- Stops air from leaking into the suction side of a fan, past the joint between the fan's housing and the deck it stands over.
- Datum: the fan's axis and the deck's top face.
- The deck has a 32.4 mm hole. The housing's round inlet, 32 mm across, passes through it.
- The housing's flat underside lies 2 mm above the deck, parallel to it. Both faces are flat out to 70 mm diameter.
- The housing is not screwed down itself: this part must also press it up against its lid.
- Pressure difference: up to 4.1 kPa, inward. The air is damp.
- One a product, 20,000 a year.

A flat foam ring does both jobs, sealing and pushing, and takes up the moulded parts' tolerances. It is 3 mm thick and is squeezed by 1 mm into the 2 mm gap, so it still presses if the gap varies by a few tenths.

The bore is 33 mm, which leaves 0.5 mm round the inlet for easy placing. If suction draws the ring inward, the inlet stops it. The outside is 48 mm, giving a sealing band 7.5 mm wide, well inside the flat faces. With plain edges and one thickness, it is cut from sheet on a steel-rule die.

The part in FreeCAD (millimetres):

```python
"""Fan gasket."""

import FreeCAD as App
import Part
from FreeCAD import Vector

SPIGOT_D = 32
SEAL_T = 3

outer = Part.makeCylinder((SPIGOT_D + 16) / 2, SEAL_T)
inner = Part.makeCylinder((SPIGOT_D + 1) / 2, SEAL_T)
gasket = outer.cut(inner)

result = gasket
Part.show(result)
```
